- Removable cover on the main beam of a small unmanned vehicle, and its cargo floor.
- Datum: x from the vehicle's middle, y from its centre line, in mm.
- The beam is 384 wide. Its top is level and steel: two 50 mm lips with a 3 mm plate between them.
- That plate has three 150 mm hand holes on the centre line, at x -60, 190 and 440, and two 50 mm holes at x 315, y ±120, all to be covered.
- M6 threads in the lips at x -184 and 464.5, y ±165.
- Mast foot ends at x -295; the next cover begins at x 575.5.
- Cargo: 300 kg on four feet at least 40 mm across. A foot may stand over a hand hole.
- Outdoors; lifted off by hand for wiring work. 10 a year.

Steel carries this cover nearly everywhere, so the hand holes decide its thickness. A quarter of the cargo, 736 N on a 40 mm foot, in the middle of a 150 mm hole, bends a 3 mm sheet to about 110 MPa. In 2 mm it would be about 240 MPa, above the 190 MPa or so at which 5052-H32 yields. So it is 3 mm.

Aluminium keeps it near 2.7 kg, easy to lift off. It is a flat laser-cut sheet, 868.5 x 384 mm, flush with the beam's sides and about 1 mm short of mast foot and next cover, so it lifts straight out.

Four 7.5 mm holes take M6 screws with some play for the beam's folding errors. Hands meet the upper outline, and whoever lifts the cover off carries it by the lower one, where an edge left sharp by the laser can cut fingers. So a router breaks both by 0.3 mm; the sheet is too large for the tumbler. Powder coat finishes it.

The part in build123d (millimetres):

```python
"""Middle deck."""

from build123d import *

X, Y, Z = Vector(1, 0, 0), Vector(0, 1, 0), Vector(0, 0, 1)
CUT = Mode.SUBTRACT
EDGE_BREAK = 0.3  # on cut edges that a hand meets


def grid_of(xs, ys, z=0):
    return [Vector(x, y, z) for x in xs for y in ys]


def both(size):
    return (-size, size)


def frame(origin, z_dir=Z, x_dir=None):
    """A plane at origin that looks along z_dir."""
    z_dir = Vector(z_dir).normalized()
    guide = Vector(x_dir) if x_dir is not None else X if abs(z_dir.X) < 0.9 else Y
    return Plane(Vector(origin), guide - z_dir * guide.dot(z_dir), z_dir)


def at(origin, z_dir=Z, x_dir=None):
    return frame(origin, z_dir, x_dir).location


BEAM_END = 1422
BEAM_HALF = 192
DECK_Z, DECK_T = 972, 3
LIP_Z = DECK_Z - DECK_T
DECK_SEAM_X, DECK_SCREW_Y = 575, 165
AERIAL_AT = Vector(860, 0, DECK_Z)
FOOT_XS = (-765, -295)


def block(xs, ys, zs, r=0, along=Axis.Z, mode=Mode.ADD):
    """A box between limits, its edges along one axis rounded."""
    with BuildPart(mode=Mode.PRIVATE) as box:
        with Locations(Vector(sum(xs), sum(ys), sum(zs)) / 2):
            Box(*(abs(b - a) for a, b in (xs, ys, zs)))
        if r:
            fillet(box.edges().filter_by(along), r)
    add(box.part, mode=mode)


def boss(points, way, d, length, mode=Mode.ADD):
    """A cylinder from each point."""
    with Locations(*[at(point, way) for point in points]):
        Cylinder(d / 2, length, align=(Align.CENTER, Align.CENTER, Align.MIN), mode=mode)


def drill(points, way, d, depth):
    boss(points, way, d, depth, CUT)


def break_rim(panel, *outward):
    """Breaks the outline of a flat panel or a tube, on the faces that look these ways."""
    faces = [max(panel.faces(), key=lambda face: face.center().dot(way)) for way in outward]
    chamfer([edge for face in faces for edge in face.outer_wire().edges()], EDGE_BREAK)


DECKS = {"A": (-BEAM_END, FOOT_XS[0] - 1), "middle": (FOOT_XS[1] + 1, DECK_SEAM_X - 0.5), "B": (DECK_SEAM_X + 0.5, BEAM_END)}
DECK_SCREWS = {name: grid_of((x0 + 110, x1 - 110), both(DECK_SCREW_Y), DECK_Z) for name, (x0, x1) in DECKS.items()}
name = "middle"
mount_x = None

with BuildPart() as cover:
    block(DECKS[name], both(BEAM_HALF), (LIP_Z, DECK_Z), 3)
    drill(DECK_SCREWS[name], -Z, 7.5, DECK_T)
    if mount_x:
        drill(grid_of((mount_x - 18, mount_x + 18), (0,), DECK_Z), -Z, 8.7, DECK_T)
    if name == "B":
        drill([AERIAL_AT], -Z, 14, DECK_T)
    break_rim(cover, Z, -Z)  # it is carried by the lower outline

result = cover.part
```
